Please design the lid over a battery bay in the deck of a 10 t transfer cart. It lies flush in a 10 mm deck, in an opening of 763 x 563 mm with 11.5 mm corners.

Take the opening's centre as datum, x along the 763. Under the deck lies a ledge, open over 704 x 472, with two slots at x ±173, each 50 wide and reaching y ±265. The ledge has M10 threads at x ±300, y ±255. Four ribs, 460 long, 50 deep and 10 thick, will be welded under the lid along y, at x ±70 and ±230.

Up to 10 t may stand spread over it, and 15 t for a moment. Rain must stay off the cells; a sponge strip 6 wide and 5 high is available. A crane lifts the lid off for battery work, yet nothing may stand proud in use. We need 240 a year.

The lid must carry what the deck carries, so I make it of the same 10 mm S235 plate, laser cut to 760 x 560 with 10 mm corners. That leaves a 1.5 mm gap all round and a flush top.

Plate and ribs together span the ledge's 472 mm. Under 10 t the ribs' lower edges see about 148 MPa, and under 15 t 222, just short of the yield of 235.

It rests steel on steel on the ledge, so the seal carries no load. The strip lies in a groove 8 wide and 3.5 deep, milled in the underside, which squeezes it from 5 to 3.5 mm. The groove runs 3 to 11 mm in from the edge, so it passes 4 mm outside the ends of the ledge's slots.

Four countersunk M10 screws hold the lid and lie flush. A tapped M10 hole in the middle takes a lifting eye, and a plug in use. All five holes lie inside the seal, and rain would creep through them to the cells. So the screws get soft thread sealant under their heads and the plug gets it on its thread, fresh each time the lid goes back.

The part in CadQuery (millimetres):

```python
"""Hatch."""

import cadquery as cq

PLATE = 10
HATCH_W = 760
HATCH_L = 560
HATCH_R = 10
HATCH_SCREWS = [(x, y) for x in (-300, 300) for y in (-255, 255)]
EYE_THREAD = 10
HATCH_GROOVE = (8, 3.5)
GROOVE_IN = 7
CLEAR = {3: 3.4, 4: 4.5, 5: 5.5, 6: 6.6, 8: 9, 10: 11, 12: 13.5, 16: 17.5, 20: 22}
COUNTERSINK = 22.4  # ISO 10642 M10


def rounded_plate(wide, long, radius, height):
    """A plate with rounded corners, standing on the XY plane."""
    return cq.Workplane("XY").rect(wide, long).extrude(height).edges("|Z").fillet(radius)


GROOVE_LINE = (HATCH_W - 2 * GROOVE_IN, HATCH_L - 2 * GROOVE_IN, HATCH_R)


def seal_track(width, depth):
    """A band along the middle line of the hatch's groove."""
    wide, long, radius = GROOVE_LINE
    outer = rounded_plate(wide + width, long + width, radius + width / 2, depth)
    inner = rounded_plate(wide - width, long - width, radius - width / 2, depth)
    return outer.cut(inner)


def make_hatch():
    """It bears on its ledge, steel on steel, and the seal in its groove keeps the weather off the cells."""
    return (
        rounded_plate(HATCH_W, HATCH_L, HATCH_R, PLATE)
        .cut(seal_track(*HATCH_GROOVE))
        .faces(">Z")
        .workplane(origin=(0, 0, PLATE))
        .hole(EYE_THREAD)  # takes a lifting eye, and is plugged in use
        .faces(">Z")
        .workplane(origin=(0, 0, PLATE))
        .pushPoints(HATCH_SCREWS)
        .cskHole(CLEAR[10], COUNTERSINK, 90)
    )


result = make_hatch()
```
